This plate hangs a steered drive wheel under its slewing bearing. 60 a year, indoors. Datum: steering axis, plate's underside; x along the axle.

- Wheel 250 × 100, axle 91 below.
- Above, bearing inner ring, bore 240: eight M8 screws from above, radius 134, from 22.5°; fixed dowels, 10 mm, at (±134, 0), spacing ±0.3. Outer ring gear: 355 across, 140 teeth, module 2.5, its underside 2 above the inner ring's.
- Below, gear case: M8 threads (69.5, −60/20/80/185), (112, 205); 6 mm dowels (69.5, −20/210). Wheel cheek: M8 (−68.5, −45/0/45); dowels (−68.5, ±22.5). Both must come off downward, bearing in place. The 6 mm dowels are pressed into the plate; case and cheek each take theirs in a hole and a slot.
- Steering motor, from below: 20-tooth pinion, pilot 60 at (0, −200), M6 at ±33.5.
- Stop pin, 16 mm: (0, −250).
- Cable chute 61 wide, to y = 115.5. M4: (±95, ±45), (−125, −105/72), (0, 140).
- Turning room: radius 285.
- Wheel load 5.3 kN; steering 440 N m.

S355 plate, 12 mm, is laser-cut and then drilled, reamed and tapped. Half the wheel load, 2.65 kN, acts 64.5 mm inside the bearing screws. On a 100 mm strip beside the wheel that is 171 N m / 2400 mm³ = 71 MPa from the upright load; a sideways skid adds more, to be tested.

The wheel passes through a 108 × 188 mm slot, with 4 mm free on each side. A 62 mm notch ahead of it takes the cable chute.

The gears need a centre distance of 2.5 × (140 + 20)/2 = 200 mm. The motor's 60 mm pilot and the bearing's dowel holes set it, so they are cut in one set-up. One dowel gets a round hole, the other a slot 12 × 10.04 mm pointing at it, which takes the ±0.3 mm of spacing.

The gear case's and cheek's screws are countersunk from above. All lie inside the bearing's bore or outside its gear, so the bearing can stay. Cut back round the motors, the outline sweeps about 279 mm radius.

The part in OpenSCAD (millimetres):

```openscad
// Turning plate. The slewing ring's dowels and the steering motor's pilot set the centre distance of the steering gears.

$fn = 96;
eps = 0.01;

SIDES = [-1, 1];  // left, right; or rear, front
LEAD_IN = 0.5;
CLEAR_M8 = 9;
DOWEL_GRIP = 0.03;  // a hole that alone holds its dowel is reamed so much under size
// the slot for the second dowel of a pair is so much wider and longer than the dowel
SLOT_PLAY = 0.04;
SLOT_DRAW = 2;
CASE_X = 56;
CASE_FLOOR = 83;
CHEEK_XS = [-81, -56];
CHEEK_MID = (CHEEK_XS[0] + CHEEK_XS[1]) / 2;
CASE_MID = (CASE_X + CASE_FLOOR) / 2;
CASE_TOP_SCREWS = [[CASE_MID, -60], [CASE_MID, 20], [CASE_MID, 80], [CASE_MID, 185], [112, 205]];  // all clear of the slewing ring: gearbox and wheel drop out under it
CHEEK_TOP_SCREWS = [for (y = [-45, 0, 45]) [CHEEK_MID, y]];
CASE_TOP_DOWELS = [[CASE_MID, -20], [CASE_MID, 210]];
CHEEK_TOP_DOWELS = [[CHEEK_MID, -22.5], [CHEEK_MID, 22.5]];
PLATE_T = 12;
TURN_OUTLINE = [[-55, -275], [55, -275], [152, -90], [152, 240], [40, 240], [-90, 135], [-152, 60], [-152, -90]];
WHEEL_SLOT = [108, -94, 94];  // width, rear end, front end
BAND_W = 56;
GUIDE_WALL = 2.5;
SADDLES = [[-125, -105], [-125, 72], [0, 140]];
DUCT_YS = [98, 113];
GUARD_PLAY = 0.5;
GUARD_POSTS = [for (sx = SIDES, sy = SIDES) [sx * 95, sy * 45]];
RING_MODULE = 2.5;
RING_TEETH = 140;
STEER_TEETH = 20;
STEER_Y = -RING_MODULE * (RING_TEETH + STEER_TEETH) / 2;
INNER_R = 134;
RING_DOWEL = 10;
INNER_BOLTS = [for (k = [0:7]) INNER_R * [cos((k + 0.5) * 45), sin((k + 0.5) * 45)]];
INNER_DOWELS = [for (s = SIDES) [s * INNER_R, 0]];
STEER_PILOT = 60;
STEER_BOLTS = [for (sx = SIDES, sy = SIDES) [sx * 33.5, sy * 33.5]];
STOP_PIN_D = 16;
STOP_R = 250;
STOP_HOLE = STOP_PIN_D - DOWEL_GRIP;
TURNING_STOP = [0, -STOP_R];
CHANNEL_W = BAND_W + 2 * (GUIDE_WALL + GUARD_PLAY);


// Cuts its 2D children through the whole plate.
module through() {
    translate([0, 0, -eps])
        linear_extrude(PLATE_T + 2 * eps)
            children();
}

module holes(points, d) {
    through()
        for (p = points)
            translate(p)
                circle(d = d);
}

// For ISO 10642 screws, from the top face.
module countersinks(points, d, clear) {
    depth = 0.62 * d;
    holes(points, clear);
    for (p = points)
        translate([p[0], p[1], PLATE_T - depth])
            cylinder(r1 = d / 2, r2 = 1.12 * d + eps, h = depth + eps);
}

// Bores that fit, with their lead-in at the bottom face.
module seats(points, d) {
    holes(points, d);
    for (p = points)
        translate([p[0], p[1], -eps])
            cylinder(r1 = d / 2 + LEAD_IN + eps, r2 = d / 2 - LEAD_IN, h = 2 * LEAD_IN + eps);
}

// For two dowels that stand in the mating piece. The slot points at the hole, so their distance may scatter while nothing can turn.
module hole_and_slot(pair, d) {
    way = pair[0] - pair[1];
    w = d + SLOT_PLAY;
    holes([pair[0]], d);
    through()
        translate(pair[1])
            rotate(atan2(way[1], way[0]))
                hull()
                    for (s = SIDES)
                        translate([s * (d + SLOT_DRAW - w) / 2, 0])
                            circle(d = w);
}

module outline(points, r) {
    offset(r = r)
        offset(delta = -r)
            polygon(points);
}

// A rectangle about the y axis, from y0 to y1.
function window(width, y0, y1) =
    [[-width / 2, y0], [width / 2, y0], [width / 2, y1], [-width / 2, y1]];


difference() {
    linear_extrude(PLATE_T)
        outline(TURN_OUTLINE, 15);
    through()
        outline(window(WHEEL_SLOT[0], WHEEL_SLOT[1], WHEEL_SLOT[2]), 8);
    through()
        outline(window(CHANNEL_W, 0, DUCT_YS[1] + GUIDE_WALL + GUARD_PLAY), 3);  // for the cable chute
    holes(INNER_BOLTS, 8);
    hole_and_slot(INNER_DOWELS, RING_DOWEL);
    holes(concat(GUARD_POSTS, SADDLES), 4);
    holes(concat(CASE_TOP_DOWELS, CHEEK_TOP_DOWELS), 6);
    countersinks(concat(CASE_TOP_SCREWS, CHEEK_TOP_SCREWS), 8, CLEAR_M8);
    seats([[0, STEER_Y]], STEER_PILOT);
    holes([for (p = STEER_BOLTS) [p[0], STEER_Y + p[1]]], 6);
    holes([TURNING_STOP], STOP_HOLE);
}
```
